This is the tilting body of a robot's hollow wrist; 500 a year. Datum: where tilt axis and tool axis cross.

It swings 130° down and 105° up in a fork 78 wide. Near side: a reducer output, Ø58, seats 35 from the datum, with eight M3 screws on a 48 circle. Far side: a Ø52 trunnion with a flange seats at 37, with six M3 screws on a 58 circle; its shaft carries a mitre gear that starts 19.5 out. Front: the tool reducer seats at 50, with a Ø62 spigot 7 long and four M4 on a 79 circle; its case is 74 across flats. Its ring gear, 50 across, lies between 19.5 and 38.

A cable with 22 mm end fittings comes from behind at any tilt and leaves along the tool axis, through a Ø30 sleeve seated 14 to 18 ahead. Gears run in grease; the cable must stay dry. Peak torques: 34 N m tilting, 23 N m at the tool. To zero the tilt, a gauge plate enters both the body and a 6 mm slot in the front edge of the fork's far side, 44 to 47 ahead of the datum.

The body is two rooms back to back: a dry one for the cable and a greased one for the gears. In A356, sand cast, it stays light at the end of the arm, and a pattern is cheap at 500 a year.

It is 74 wide, 2 mm clear of the fork on each side. Behind, a 29 mm slot is open above and below, so the cable can enter at every tilt. It stops 14 mm ahead of the datum. The 4 mm web in front of it holds the sleeve in a Ø30 bore, and ahead of that a Ø53 room clears the 50 mm ring gear. The trunnion's Ø52 bore stops at 19 and breaks into this room, so the gears mesh; 4.5 mm of metal separates it from the cable slot.

The tilting torque puts 34 / 0.024 / 8 = 177 N on each M3, which friction carries. Two M5 ports take grease in and out.

The two tilt seats are blind and face opposite ways, so no bar can bore them in one pass. A horizontal machining centre still bores both in one clamping: held above and below, the body turns 180° with the table between them, and 90° for the tool seat. Their alignment rests on the table, so it is measured on the first bodies.

CAD program (CadQuery, mm):

```python
"""Wrist."""

import math
import cadquery as cq

METRIC = {3: (0.5, 2.5), 4: (0.7, 3.3)}  # pitch and core


def polar(r, angle, about=(0, 0)):
    return about[0] + r * math.cos(math.radians(angle)), about[1] + r * math.sin(math.radians(angle))


DRAFT = 1.5
MARK_WIDTH = 6
J5_OUTPUT_D = 58
J5_FACE = 35
J5_OUTPUT_BOLTS = (8, 3, 48, 22.5)  # a bolt circle: count, size, pcd, first
J6_REAR = 43
J6_SEAT = 50
J6_SPIGOT_D = 62
J6_CASE_BOLTS = (4, 4, 79, 45)
WRIST_HALF, WRIST_HUB_D, WRIST_SLOT, WRIST_THROAT, THROAT_D = 37, 68, 29, 14, 30
GEAR_ROOM_D = 53
HOLLOW, SHOULDER, BEND = (22, 38), (38, 34), 4  # centres (x, z) and radius of the bends in the side view
TRUNNION_D, TRUNNION_BOLTS = 52, (6, 3, 58, 30)


def side(y):
    """The side view at y, narrowed by the draft from the middle plane."""
    inset = abs(y) * math.tan(math.radians(DRAFT))
    run, drop = SHOULDER[0] - HOLLOW[0], HOLLOW[1] - SHOULDER[1]
    slope = math.degrees(math.asin(2 * BEND / math.hypot(run, drop)) - math.atan2(drop, run))
    a, b, c = [polar(BEND + inset, -90 + t, HOLLOW) for t in (0, slope / 2, slope)]
    d, e, f = [polar(BEND - inset, 90 + t, SHOULDER) for t in (slope, slope / 2, 0)]
    la, lb, lc, ld, le, lf = [(x, -z) for x, z in (a, b, c, d, e, f)]
    return (
        cq.Workplane("XZ", origin=(0, y, 0))
        .moveTo(0, la[1])
        .lineTo(*la)
        .threePointArc(lb, lc)
        .lineTo(*ld)
        .threePointArc(le, lf)
        .lineTo(J6_SEAT, lf[1])
        .lineTo(J6_SEAT, f[1])
        .lineTo(*f)
        .threePointArc(e, d)
        .lineTo(*c)
        .threePointArc(b, a)
        .lineTo(0, a[1])
        .close()
        .val()
    )


def tapped(face, ring, depth):
    """Blind threaded holes on a bolt circle; the drill goes three pitches deeper than the thread."""
    count, size, pcd, first = ring
    pitch, core_d = METRIC[size]
    r, core = size / 2, core_d / 2
    drill = depth + 3 * pitch
    tip = drill + core * math.tan(math.radians(20))
    tool = (
        cq.Workplane("XZ")
        .polyline([(0, 0), (r, 0), (r, -depth), (core, -depth), (core, -drill), (0, -tip)])
        .close()
        .revolve(360, (0, 0, 0), (0, 1, 0))
        .val()
    )
    return face.polarArray(pcd / 2, first, 360, count).eachpoint(lambda loc: tool.moved(loc), True)


# the skin: a drafted body with its corners taken off, and a drafted hub
body = cq.Workplane(obj=cq.Solid.makeLoft([side(y) for y in (-WRIST_HALF, 0, WRIST_HALF)], True))
body = body.intersect(cq.Workplane("YZ").workplane(offset=-40).polygon(4, 2 * 63).extrude(120))

hub_r = (WRIST_HUB_D + 1) / 2
hub_end_r = hub_r - WRIST_HALF * math.tan(math.radians(DRAFT))
hub = (
    cq.Workplane("XY")
    .polyline([(0, -WRIST_HALF), (hub_end_r, -WRIST_HALF), (hub_r, 0), (hub_end_r, WRIST_HALF), (0, WRIST_HALF)])
    .close()
    .revolve(360, (0, 0, 0), (0, 1, 0))
)
wrist = body.union(hub)

# cable slot
slot_length = WRIST_THROAT + WRIST_HUB_D / 2 + 1.5
wrist = wrist.cut(
    cq.Workplane("XY").box(slot_length, WRIST_SLOT, 112).translate((WRIST_THROAT - slot_length / 2, 0, 0))
)

# case bore, gear room and throat
case_r, room_r, throat_r = J6_SPIGOT_D / 2, GEAR_ROOM_D / 2, THROAT_D / 2
wrist = wrist.cut(
    cq.Workplane("XY")
    .polyline([
        (WRIST_THROAT - 1, 0),
        (WRIST_THROAT - 1, throat_r),
        (WRIST_THROAT + 3.5, throat_r),
        (WRIST_THROAT + 4, throat_r + 0.5),
        (WRIST_THROAT + 4, room_r),
        (J6_REAR - 1, room_r),
        (J6_REAR - 1, case_r),
        (J6_SEAT - 0.6, case_r),
        (J6_SEAT, case_r + 0.6),
        (J6_SEAT, 0),
    ])
    .close()
    .revolve(360, (0, 0, 0), (1, 0, 0))
)

# output seat and trunnion bore
for d, mouth, floor, lead_end in (
    (J5_OUTPUT_D, -WRIST_HALF, -J5_FACE, -WRIST_HALF + 0.4),
    (TRUNNION_D, WRIST_HALF, 19, WRIST_HALF - 0.4),
):
    wrist = wrist.cut(
        cq.Workplane("XY")
        .polyline([(0, floor), (d / 2, floor), (d / 2, lead_end), (d / 2 + 0.4, mouth), (0, mouth)])
        .close()
        .revolve(360, (0, 0, 0), (0, 1, 0))
    )

# upper and lower grease ports
wrist = wrist.cut(cq.Workplane("XY").center(39, 0).circle(5 / 2).extrude(39, both=True))

# J5 mark: a mastering slot, open at the front
wrist = wrist.cut(
    cq.Workplane("XZ", origin=(0, WRIST_HALF, 0))
    .center((45 + J6_SEAT + 2) / 2, 0)
    .slot2D(J6_SEAT + 2 - 45 + MARK_WIDTH, MARK_WIDTH)
    .extrude(2)
)

# case, output and trunnion threads
case_face = cq.Workplane("YZ", origin=(J6_SEAT, 0, 0))
output_face = cq.Workplane("XZ", origin=(0, -J5_FACE, 0))
trunnion_face = cq.Workplane(cq.Plane((0, WRIST_HALF, 0), (1, 0, 0), (0, 1, 0)))
wrist = (
    wrist.cut(tapped(case_face, J6_CASE_BOLTS, 10))
    .cut(tapped(output_face, J5_OUTPUT_BOLTS, 6.5))
    .cut(tapped(trunnion_face, TRUNNION_BOLTS, 7))
)

result = wrist
```
